The release coil of a 24 V motor brake, 1040 turns of 0.3 mm wire running at up to 120 °C, needs a former that drops into its steel magnet body and is potted there. Measured from the body's pole face, the groove is 13 mm deep, between diameters of 56 and 82 mm, and at the top a radial slot 7 mm wide and 6 mm deep leads outward from it. The former must also carry a two-pin socket, 5.8 x 4 x 4 mm with pins 1.25 mm apart, centred 52.5 mm from the axis, inside a frame bore of 111 mm and under the frame's wire port, whose rubber grommet reaches in to 54.9 mm from the axis. An armature 100 mm across closes right onto the pole face; 6,000 motors are built a year.

Wire room decides this part, so its walls are thin: 1.1 mm at the floor, and flanges that thin to 0.85 mm at their rims. It is injection moulded in flame-retardant PBT with 30% glass, with slides forming the winding room.

It measures 56.5 to 81.5 mm across, which leaves 0.25 mm all round for potting. At 12.6 mm high it lies 0.4 mm below the pole face, so the armature never touches it. With the winding filled to 81 mm, the room is 11.15 × 10.4 = 116 mm², and the copper takes 1040 × 0.071 = 74 mm² of it.

Corners under the wire are rounded 0.5 mm, and the bore's mouths 1.6 mm, which keeps the wall even. A tab 6.4 mm wide runs out through the slot and ends 54.5 mm from the axis, about 0.9 mm short of the frame at its corners and 0.4 mm short of the grommet. It thickens to 1.4 mm just outside the flange's rim, and one slot passes both pins.

The inner face of that step is flat, 41 mm from the axis. If it followed the rim's curve, the slides, which draw off sideways from the middle of the tab, would catch on it by 0.13 mm.

The model, in FreeCAD:

```python
"""Brake bobbin.

z = 0 is its end at the groove's mouth, 0.4 below the pole face, and z runs into the groove.
The socket stands on the tab's face at z = 0, with its pins toward +z.
"""

import math

import FreeCAD as App
import Part
from FreeCAD import Vector

FORMER_FILLET = 0.5  # inside corners under the wire, about half the wall
COIL_GROOVE = (56, 82)
BOBBIN_H = 12.6
BOBBIN_WALL = 1.1
BOBBIN_RIM_T = 0.85
BOBBIN_PLAY = 0.5
BOBBIN_DRAFT = 0.12
TAB_W, TAB_T, TAB_SLOT = 6.4, 1.4, (3.2, 1.2)  # the bobbin's tab carries the brake's socket under the frame's port
BRAKE_SOCKET, BRAKE_SOCKET_R = (5.8, 4, 4), 52.5  # wide, deep, high


def half_section(*points):
    """Half of a turned section, from (radius, z) points; a third number rounds that corner."""
    corners = [Vector(p[0], 0, p[1]) for p in points]
    rounds = []
    for i, (point, corner) in enumerate(zip(points, corners)):
        if len(point) == 2:
            rounds.append((corner,))
            continue
        radius = point[2]
        to_last = (corners[i - 1] - corner).normalize()
        to_next = (corners[(i + 1) % len(corners)] - corner).normalize()
        half_angle = to_last.getAngle(to_next) / 2
        setback = radius / math.tan(half_angle)
        middle = corner + (to_last + to_next).normalize() * (radius / math.sin(half_angle) - radius)
        rounds.append((corner + to_last * setback, middle, corner + to_next * setback))
    edges = []
    for i, arc in enumerate(rounds):
        edges.append(Part.LineSegment(rounds[i - 1][-1], arc[0]).toShape())
        if len(arc) == 3:
            edges.append(Part.Arc(*arc).toShape())
    return Part.Face(Part.Wire(edges))


BOBBIN_BORE_R, BOBBIN_R = (COIL_GROOVE[0] + BOBBIN_PLAY) / 2, (COIL_GROOVE[1] - BOBBIN_PLAY) / 2
WINDING_R = BOBBIN_BORE_R + BOBBIN_WALL
BOBBIN_ROUND = FORMER_FILLET + BOBBIN_WALL  # at both mouths of the bore, so that the wall stays even
WINDING_FLOOR = [(WINDING_R, BOBBIN_WALL, FORMER_FILLET), (WINDING_R, BOBBIN_H - BOBBIN_WALL, FORMER_FILLET)]
BOBBIN_ROOM = [(BOBBIN_R, BOBBIN_RIM_T), *WINDING_FLOOR, (BOBBIN_R, BOBBIN_H - BOBBIN_RIM_T)]

bobbin = half_section((BOBBIN_BORE_R, 0, BOBBIN_ROUND), (BOBBIN_R, 0), *BOBBIN_ROOM, (BOBBIN_R, BOBBIN_H),
                      (BOBBIN_BORE_R + BOBBIN_DRAFT, BOBBIN_H, BOBBIN_ROUND)).revolve(
                          Vector(0, 0, 0), Vector(0, 0, 1), 360)

# the tab, thicker outside the winding; its step is flat, so that the slides draw off along it
tab_end = BRAKE_SOCKET_R + BRAKE_SOCKET[1] / 2
for thickness, inner in ((BOBBIN_RIM_T, BOBBIN_R - 1), (TAB_T, BOBBIN_R + 0.25)):
    tab = Part.makeBox(TAB_W, tab_end - inner, thickness, Vector(-TAB_W / 2, inner, 0))
    bobbin = bobbin.fuse(tab).removeSplitter()

slot_r = TAB_SLOT[1] / 2
slot_x = TAB_SLOT[0] / 2 - slot_r
low, high = BRAKE_SOCKET_R - slot_r, BRAKE_SOCKET_R + slot_r
slot = Part.Wire([
    Part.LineSegment(Vector(-slot_x, low, 0), Vector(slot_x, low, 0)).toShape(),
    Part.Arc(Vector(slot_x, low, 0), Vector(slot_x + slot_r, BRAKE_SOCKET_R, 0), Vector(slot_x, high, 0)).toShape(),
    Part.LineSegment(Vector(slot_x, high, 0), Vector(-slot_x, high, 0)).toShape(),
    Part.Arc(Vector(-slot_x, high, 0), Vector(-slot_x - slot_r, BRAKE_SOCKET_R, 0), Vector(-slot_x, low, 0)).toShape(),
])
bobbin = bobbin.cut(Part.Face(slot).extrude(Vector(0, 0, TAB_T)))

result = bobbin
Part.show(result)
```
